At the far end of an underwater light path, a reflector sits behind a flat window in a round plastic holder. The part described here closes the front of that holder.

The holder is 63 mm across. Its window, 32 mm in diameter, stands 0.1 mm proud of the holder's face, and an O-ring lies round it in an open recess 36.8 mm across. Both must be kept in. Three 8 mm rods, at 25 mm radius and 120 degrees apart, end against the part's other side. M4 screws come through the holder from behind and run into the rods.

- The beam is up to 19 mm across, may lie 0.5 mm off centre, and must pass untouched both ways.
- Sea water, 15 bar, which presses the window into its seat.
- The glass must not chip when the screws are tightened.
- 40 needed a year.

The screws squeeze this part between rods and holder, and the window's 0.1 mm of height means that the glass is nipped first. A hard ring could chip it, so the ring is acetal, turned from rod and drilled.

The optics set the hole: 21 mm leaves 1 mm all round a 19 mm beam, or 0.5 mm when the beam is 0.5 mm off centre. The remaining face overlaps the window by 5.5 mm all round and shuts the O-ring's recess completely.

The outside follows the holder at 63 mm. Three 4.5 mm holes at 25 mm radius let the M4 screws through to the rods. The ring is 5 mm thick. The edges of the hole and rim toward the rods are chamfered 0.8 mm.

The part in FreeCAD (millimetres):

```python
"""Prism ring."""

import math
import FreeCAD as App
import Part
from FreeCAD import Vector

NECK_D = 63
SPACER_R = 25
PRISM_RING_T = 5
CLEAR = {2: 2.4, 3: 3.4, 4: 4.5, 5: 5.5, 6: 6.6}
Z = Vector(0, 0, 1)


def polar(r, angle):
    return r * math.cos(math.radians(angle)), r * math.sin(math.radians(angle))


def circle_of(r, count, first=0):
    return [polar(r, first + k * 360 / count) for k in range(count)]


def half_section(corners):
    """The section of a turned piece from corners (diameter, z) or (diameter, z, chamfer)."""
    spots, points = [Vector(c[0] / 2, 0, c[1]) for c in corners], []
    for k, c in enumerate(corners):
        here, beside = spots[k], (spots[k - 1], spots[(k + 1) % len(spots)])
        points += [here + (p - here).normalize() * c[2] for p in beside] if len(c) > 2 else [here]
    return Part.Face(Part.makePolygon(points + [points[0]]))


SPACERS = circle_of(SPACER_R, 3, 90)


def spacer_holes(length):
    return [Part.makeCylinder(CLEAR[4] / 2, length + 2, Vector(*p, 0), Z) for p in SPACERS]


section = half_section([(21, 0, 0.8), (NECK_D, 0, 0.8), (NECK_D, PRISM_RING_T, 0.5), (21, PRISM_RING_T)])
part = section.revolve(Vector(0, 0, 0), Z, 360)
part = part.cut(spacer_holes(PRISM_RING_T))

result = part
Part.show(result)
```
